Some drivers hang their 90 g dashboard device on a magnetic phone holder with a flat face 40 mm across, and this part gives the magnet something to pull. It is glued into the underside of a plastic base plate, centred, where it may take up to 43 mm across and 0.9 mm of depth before it meets screw wells or thins the plate. A flat pad normally covers it, so it may not stand proud. Shocks of 5 g load it with 4.4 N, damp air may reach it, mass is scarce, and 20,000 are used each year.

A magnet needs mild steel, and DC01 strip is cheap and stamps cleanly. Hole and outline are cut in one stroke, which suits 20,000 a year; the ring is then tumbled and zinc plated against damp.

Its 40 mm outside matches the holder's face. A 20 mm hole takes out a quarter of the disc's metal, so it weighs 5.6 g instead of 7.5 g and still offers 942 mm² to the magnet. At 0.76 mm thick it lies 0.14 mm, less the film of glue, below the base plate's face in a 0.9 mm recess, and the pad stays flat. That small gap costs some pull, so the hold under shock has to be tried on common holders.

CAD program (CadQuery, mm):

```python
"""Mounting ring."""

import cadquery as cq

RING_OD = 40
RING_ID = 20
RING_T = 0.76

result = (
    cq.Workplane("XY")
    .circle(RING_OD / 2)
    .circle(RING_ID / 2)
    .extrude(RING_T)
)
```
